A swinging track arm has to be joined to the shaft that turns it. The arm's root is an aluminium plate, 12 mm thick, that reaches at least 44 mm from the shaft's axis all round.

Datum: the plate's inner face, with outward positive. The shaft is 25 mm in diameter and ends at 29 mm. It carries two opposite keys, 8 by 7 by 25, standing 3 mm proud between 1 and 26 mm. In its end is an M8 thread for a screw with a 4.4 mm head and a washer 36 mm across and 3 mm thick. On the inside the hub runs against a fixed bronze thrust washer, 42 mm across, whose face lies at 0. A stick-on reflector 60 mm across must cover the end.

The drive gives 150 N m and holds 300, in both directions, with shocks from stair edges. The arm must come off for service. Two a chair, 200 a year.

300 N m through two keys at 12.5 mm radius is 12 kN each. On 3 mm of key height and its 17 mm of straight length that is 235 MPa. 6061 would have little left, so the hub is 7075-T6, turned, with broached keyways.

A 38 mm boss passes through a 38.3 mm hole in the arm plate; the dowels, which fit closer, centre it. Outside, a 74 mm flange bears on the plate. Six M6 threads, 15 mm deep on a 58 mm circle, pull the two together, but screws should not carry the reversing torque. Two reamed 8 mm holes on the same circle take dowels from the plate: 300/0.058 = 5.2 kN each, 103 MPa in shear.

The bore is 29 mm long, level with the shaft's end. A 38 mm recess, 8 mm deep, then sinks washer and screw head, 7.4 mm together, so the reflector lies flat on the rim.

The part in FreeCAD (millimetres):

```python
"""Arm hub."""

from math import cos, radians, sin, tan

import FreeCAD as App
import Part
from FreeCAD import Vector

SHAFT_D = 25
ARM_PLATE_T = 12
ARM_HUB_D, ARM_HUB_LENGTH, ARM_HUB_PCD, ARM_HUB_SEAT = 74, 37, 58, 29
HUB_PIN_FREE = 8.03
HUB_PIN_DEPTH = 9
COARSE = {3: 0.5, 4: 0.7, 5: 0.8, 6: 1, 8: 1.25, 10: 1.5, 12: 1.75}
TAP_DRILL = {3: 2.5, 4: 3.3, 5: 4.2, 6: 5, 8: 6.8, 10: 8.5, 12: 10.2}
Z = Vector(0, 0, 1)


def polar(radius, angle):
    return radius * cos(radians(angle)), radius * sin(radians(angle))


def bolt_circle(diameter, count, start=0):
    return [polar(diameter / 2, start + 360 * k / count) for k in range(count)]


HUB_PINS = bolt_circle(ARM_HUB_PCD, 2)


def turned(*corners):
    """A turned piece about Z, its half section through corners (radius, z)."""
    points = [Vector(x, 0, z) for x, z in corners]
    section = Part.Face(Part.makePolygon(points + points[:1]))
    return section.revolve(Vector(0, 0, 0), Z, 360)


def underneath(centres, z=0):
    return [Vector(x, y, z) for x, y in centres]


def tap(size, depth, places):
    """Blind tapped holes going up, drilled three pitches deeper than the thread."""
    core, floor = TAP_DRILL[size] / 2, depth + 3 * COARSE[size]
    hole = turned((0, 0), (size / 2, 0), (size / 2, depth), (core, depth), (core, floor), (0, floor + core / tan(radians(59))))
    return [hole.translated(place) for place in places]


def ream(diameter, depth, places):
    """Blind reamed holes going up, drilled 0.2 under and 0.5 deeper."""
    core, floor = round(diameter - 0.2, 1) / 2, depth + 0.5
    hole = turned((0, 0), (diameter / 2, 0), (diameter / 2, depth), (core, depth), (core, floor), (0, floor + core / tan(radians(59))))
    return [hole.translated(place) for place in places]


r, bore = ARM_HUB_D / 2, SHAFT_D / 2
part = turned((bore + 0.5, 0), (18.5, 0), (19, 0.5), (19, ARM_PLATE_T), (r, ARM_PLATE_T), (r, 28), (r - 3, 30), (r - 3, ARM_HUB_LENGTH - 1),
              (r - 4, ARM_HUB_LENGTH), (19, ARM_HUB_LENGTH), (19, ARM_HUB_SEAT), (bore, ARM_HUB_SEAT), (bore, 0.5))
part = part.cut(Part.makeBox(2 * (bore + 3.3), 8, ARM_HUB_SEAT, Vector(-bore - 3.3, -4, 0)))  # two DIN 6885 keyways
part = part.cut(tap(6, 15, underneath(bolt_circle(ARM_HUB_PCD, 6, 30), ARM_PLATE_T)))
part = part.cut(ream(HUB_PIN_FREE, HUB_PIN_DEPTH, underneath(HUB_PINS, ARM_PLATE_T)))

result = part
Part.show(result)
```
